The user connects a therapy glove to its pump with this plug, many times and often with one good hand. The pump's socket has a 7.6 mm bore, at least 12 mm deep. Measured inward from its face, the latch drops into a groove 5.8 mm in diameter from 2.0 to 3.6 mm, and the bore is smooth for sealing beyond 5 mm. At the other end comes a soft polyurethane hose, 7 mm outside and 4.5 inside. Air passes at 4 l/min, from -0.6 to 1.3 bar. 20,000 plugs are made a year.

Repeated plugging calls for a material that slides and doesn't wear, so the plug is acetal, injection moulded.

**Socket end.** The spigot is 7.4 mm across and 11 long, with a tapered nose that finds the bore. An O-ring 5 x 1.5 sits 7 mm from the shoulder, in the smooth part. Its groove is 5.1 mm at the bottom, so the gap to the socket is 1.25 mm and the ring is squeezed 17%: enough for pressure and vacuum, still easy to push. At 1.3 bar the air pushes out with 0.13 N/mm² x 45 mm² = 6 N, which the latch groove takes.

**Grip.** It is 11 mm across and 14 long, waisted to 8.6 so that fingers can pull without squeezing hard.

**Hose end.** A barb with a 5.5 mm crest stretches the 4.5 mm hose by about a fifth.

The airway is 2.7 mm in the middle and widens to 3.0 at both ends, because two core pins meet there. That leaves about 1 mm of wall under the O-ring.

CAD program (CadQuery, mm):

```python
"""Hose plug. Along z from its nose; the pump unit's socket seals on the O-ring and latches behind it"""

import math
import cadquery as cq

DRAFT, CORE_DRAFT = 1, 0.6  # degrees of draft; the share of it that the airway's core pins take
ROOT_R = 0.3  # inside corners of mouldings
BARB_L = 7
BARB_D = 5
SHANK_D = 4.4
NOSE_D = 3.9
BARB_CONE = 3.5
TRUNK_BORE = 2.7
HOSE_BARB_STEP = 0.5
GRIP_D, GRIP_WAIST_D, GRIP_L, PLUG_D, PLUG_L = 11, 8.6, 14, 7.4, 11  # for a 7.6 socket
LATCH_D, LATCH_W, LATCH_AT = 5.8, 1.6, 2  # the groove for the socket's latch, from the grip
RING_BORE = 5
RING_GROOVE_W = 2.1
RING_AT = 7


def turned(points, root=0):
    """A solid about z from (diameter, z) points that run anticlockwise; root rounds the inside corners that have room for it."""
    corners = [cq.Vector(d / 2, z) for d, z in points]
    inside = [b for a, b, c in zip(corners, corners[1:], corners[2:]) if (b - a).normalized().cross((c - b).normalized()).z < -0.9 and min((b - a).Length, (c - b).Length) > 1.1 * root]
    solid = cq.Workplane("XZ").polyline(corners).close().revolve(360, (0, 0, 0), (0, 1, 0))
    if root:
        solid = (
            solid.edges("%CIRCLE")
            .filter(lambda e: any((cq.Vector(e.radius(), e.Center().z) - b).Length < 1e-4 for b in inside))
            .fillet(root)
        )
    return solid


def slope(length):
    """What a diameter gains by its draft."""
    return 2 * length * math.tan(math.radians(DRAFT))


def barb(root, step=0):
    """A barb from z = root on; step widens it to suit the 7 x 4.5 hose."""
    return [(SHANK_D + step, root), (SHANK_D + step, root + BARB_L - BARB_CONE), (BARB_D + step, root + BARB_L - BARB_CONE), (NOSE_D + step, root + BARB_L)]


groove, root = RING_BORE + 0.1, PLUG_L + GRIP_L
near, far = PLUG_L - RING_AT - RING_GROOVE_W / 2, PLUG_L - RING_AT + RING_GROOVE_W / 2
nose = [(PLUG_D - 1.6, 0), (PLUG_D, 1), (PLUG_D, near), (groove, near), (groove, far), (PLUG_D, far)]
catch = PLUG_L - LATCH_AT - LATCH_W
nose += [(PLUG_D, catch), (LATCH_D, catch), (LATCH_D, catch + LATCH_W), (PLUG_D, catch + LATCH_W), (PLUG_D, PLUG_L)]
grip = [(GRIP_D, PLUG_L), (GRIP_D, PLUG_L + 1.5), (GRIP_WAIST_D, PLUG_L + 3), (GRIP_WAIST_D, root - 3), (GRIP_D, root - 1.5), (GRIP_D, root)]
middle = (root + BARB_L) / 2
mouth = TRUNK_BORE + slope(middle) * CORE_DRAFT

result = turned([*nose, *grip, *barb(root, HOSE_BARB_STEP), (mouth, root + BARB_L), (TRUNK_BORE, middle), (mouth, 0)], ROOT_R)
```
